In a robot's wrist joint, the slow turn of the output has to reach an encoder at the far end, straight through a motor shaft with a 13 mm bore that spins at 3,030 rpm. Measured from the output end, your part is pressed into an 11 mm hole from 0 to 4 mm, runs inside the motor shaft from 6 to 71.6 mm, and carries a 12 × 18 × 4 mm ball bearing at 72.3 mm. An encoder hub of 12.02 mm bore slides on it from 77.4 to 86.4 mm and is then locked by set screws. Six wires of 0.87 mm must lie loose inside and twist by a full turn either way; a bush for a 9 mm bore guards them at the encoder end. Only bearing drag loads the part. 18,000 a year.

The wires need the inside and the spinning shaft limits the outside, so this is a thin tube: 9 mm bore and 11.99 mm outside, with a wall of 1.5 mm. It clears the motor shaft by 0.5 mm all round.

One outside diameter serves the bearing and the sliding hub. At the output end it steps down to 11.04 mm over 5 mm, which gives 0.04 mm of interference in the 11 mm hole and still leaves a wall of 1 mm. Drag is the only load, so the press fit needs no key.

I turn it from drawn 304 tube, working from both ends. Stainless needs no coating that would change the fits. The total length is 86.4 mm, flush with the encoder hub. Both ends have lead-ins outside, and the bore is chamfered where the bush goes in.

CAD program (build123d, mm):

```python
"""Small axle. Its output end, from which the brief measures, lies at z = -52, and its encoder end at z = 34.4."""

import math
from build123d import *

RATIO = 101
EFFICIENCY = 0.72
AXLE_PRESS = 0.02
BEARING_PRESS = 0.005
SPIGOT_PLAY = 0.05
RING_STRETCH = 0.4
LEAD = 0.5
SPIGOT_R = 33
BAND_R = 36.5
WEAR_T = 1
SHIELD_T = 4
PILOT = 1.5
BOARD_T = 1.6
PLATE_T = 1.5
LOW_POST = 18
MID_POST = 6
TOP_POST = 10
STAR_T = 1.5
STAR_LIFT = 0.6
SHIM_T = 0.5
READER_T = 0.9
READER_OUT = 0.5  # the motor's reader lies outside its ring's rim, where the field turns in the chip's plane: 33 mT radial, 39 tangential
TRACK_SPACING = 3.6  # iC-MU and iC-MU150 have two rows of Hall sensors so far apart, one to each side of the chip's centre: the outer reads the master track, the inner the nonius track
NONIUS_GAP = 0.4
POLE_RING_T = 3
NONIUS_T = 1.3
WRIST_PINS = ["+48V", "GND", "BUS_A", "+48V", "GND", "BUS_B"]


class Size:
    """One size of joint. Its frame: origin where the axes cross, z toward the cap, x toward the side port."""

    def __init__(s, **sizes):
        vars(s).update(sizes)
        s.mouth = s.ring_w / 2 + WEAR_T - s.seam
        s.gear_seat = s.gear_face + s.gear_l
        s.bolt_face = s.gear_seat - s.brim_t - s.race_w
        s.seal_top = s.floor - 2
        s.shield_top = s.deck + SHIELD_T
        s.rear_bearing = s.shield_top - PILOT - s.bearing_w
        s.front_bearing = s.gear_face - s.bearing_w
        s.axle_foot = s.hub_end + 1
        s.bush_r = s.axle_bore_r - 0.5
        s.star = s.shield_top + STAR_LIFT
        s.shim = s.star + STAR_T + s.wave_h
        s.clip = s.shim + SHIM_T
        s.shaft_end = s.clip + s.clip_t + 3.5
        s.tail = s.shaft_end + 0.7
        s.board = s.shield_top + LOW_POST
        s.pole_ring = s.board - READER_T - s.reader_gap - POLE_RING_T
        s.reader = polar(s.pole_r + READER_OUT, s.reader_angle)
        s.nonius = s.board - READER_T - NONIUS_GAP - NONIUS_T
        s.master_track_r = s.pole_pairs * s.pole_length / math.pi  # the reader's pole length holds on this track
        s.nonius_track_r = s.master_track_r - TRACK_SPACING
        s.between_tracks = round(s.master_track_r - TRACK_SPACING / 2, 1)  # radius of the reader's centre, and of the middle of the disc's face
        s.axle_top = s.board + BOARD_T + 3.8
        s.shaft_screws, s.axle_screws = s.shaft_end - 1.4, s.board + BOARD_T + 2
        s.peg_top = s.board - LEAD
        s.pegs = [polar(s.star_r + 3.7, way * s.peg_angle) for way in (1, -1)]
        s.plate = s.board + BOARD_T + MID_POST
        s.cap_floor = s.plate + PLATE_T + TOP_POST
        s.rated = min(s.average, math.floor(s.torque * RATIO * EFFICIENCY))  # what the gear bears and the motor gives without end
        s.posts = [polar(s.post_r, a) for a in s.post_angles]
        s.pin = polar(s.pin_r, s.pin_angle)
        s.rim = Plane((0, 0, s.rim_z), x_dir=(1, 0, tan(s.rim_slope)), z_dir=(-tan(s.rim_slope), 0, 1))


def tan(degrees):
    return math.tan(math.radians(degrees))


def polar(r, degrees):
    return r * math.cos(math.radians(degrees)), r * math.sin(math.radians(degrees))


SMALL = Size(
    name="Small", r=38.5, port_r=37.7, blend=5, seam=48, ring_w=8, ring_r=38.2, ring_bore_r=BAND_R - RING_STRETCH,
    rim_z=27, rim_slope=22, crown=60, cap_taper=4, cap_round=9, cap_boss=2.2, cap_screw=6,
    post_r=30, post_angles=(60, 180, 300),
    gear=14, gear_r=35, gear_face=-41, gear_l=23.5, brim_t=2.5, brim_r=28.5, race_w=12, roller_d=3, rollers=36,  # gear unit
    spline_r=25, spline_w=7, pitch_r=18, cam_bore_r=9, ball_d=3, average=11, torque=0.25, amps=2, peak=28,
    m=3, bolts=8, bolt_start=22.5, bolt_r=32, bolt_l=20, out_bolt_r=21.5, out_bolt_l=16,
    flange_r=SPIGOT_R - SPIGOT_PLAY, flange_t=4, hub_r=16, hub_end=-53, axle_r=6, axle_bore_r=4.5,  # output flange
    room_r=35.1, floor=-12.5, floor_t=3, sleeve_r=27.5, deck=7, seal_r=14, seal_w=4, seal_hub_r=16.2,  # housing
    motor_r=25, motor_bore_r=17.5, rotor_bore_r=13, stack_z=-7, stack=8, overhang=2, coil=4, coil_rim=1.6,  # motor
    journal_r=8.5, bearing_r=13, bearing_w=5, inner_ring_r=9.95, land_r=11, shaft_bore_r=6.5, bearing="6803", preload_t=0.25, preload_free=3.7,
    star_r=26, star_hub_r=12.5, arm_w=5.5, pin_r=29, pin_angle=135, clip_t=1, clip_r=8.1, clip_slot=1.1,  # brake
    wave_w=3, wave_t=0.25, wave_turns=4, wave_h=1.5, wave_free=2.6, shim_r=12,  # its clutch is set to slip at 0.3 to 0.36 N m
    tail_bearing="6701", tail_r=9, pole_pairs=32, pole_length=1.5, nonius_reader="iC-MU150", bits=19, peg_angle=40,  # output's encoder
    pole_bore_r=19.5, pole_r=22, reader_gap=1.6, reader_angle=180,  # motor's encoder
    board_r=33.8, board_flat=27, eye_r=9.8, plate_r=34.2, bay_x=8, bay_w=41,  # electronics
    sockets={"J1": (20, -1.25, 0), "J2": (19, 10, 0), "J3": (17.5, -11, 90), "J4": (12.5, 18, 0)}, pad=(-4, -18.5, 20, 12),
    bus={"J1": ["FUSED", "GND", "BUS_A", "-", "FUSED", "GND", "BUS_B", "-"], "J2": WRIST_PINS}, fuse=3.5,  # two open ways make the outlet's plug too long for the inlet
    tab=-2, wire_gap=(31, 9), loop=22, clip_z=33, clip_bore=2.7, phases="UVW", phase_wire="AWG22 PTFE", leads={"tie": 31, "motor": 70, "brake": 45, "clip": 28},  # wiring
)
AXLE_STEP = 0.5


def section(points, plane=Plane.XZ):
    """A closed outline through (radius, height) points; a third number rounds that corner."""
    with BuildSketch(plane) as sketch:
        with BuildLine():
            Polyline(*[p[:2] for p in points], close=True)
        make_face()
        for p in points:
            if len(p) == 3:
                fillet(sketch.vertices().sort_by_distance((p[0], p[1], 0))[0], p[2])
    return sketch.sketch


def turned(points):
    with BuildPart() as piece:
        revolve(section(points))
    return piece.part


def axle_ends(s):
    """The press seat for the output flange, and the journal for the tail bearing and the hub, each from its end of the axle."""
    r, journal, step = s.axle_r - AXLE_STEP, s.axle_r - BEARING_PRESS, s.front_bearing - 1
    return ([(r - 0.2, s.axle_foot), (r + AXLE_PRESS, s.axle_foot + LEAD), (r + AXLE_PRESS, step), (journal, step)],
            [(journal - 0.3, s.axle_top), (journal, s.axle_top - LEAD)])


s = SMALL

foot, head = axle_ends(s)

result = turned([*foot, *head[::-1], (s.axle_bore_r + 0.3, s.axle_top), (s.axle_bore_r, s.axle_top - 0.3), (s.axle_bore_r, s.axle_foot)])
```
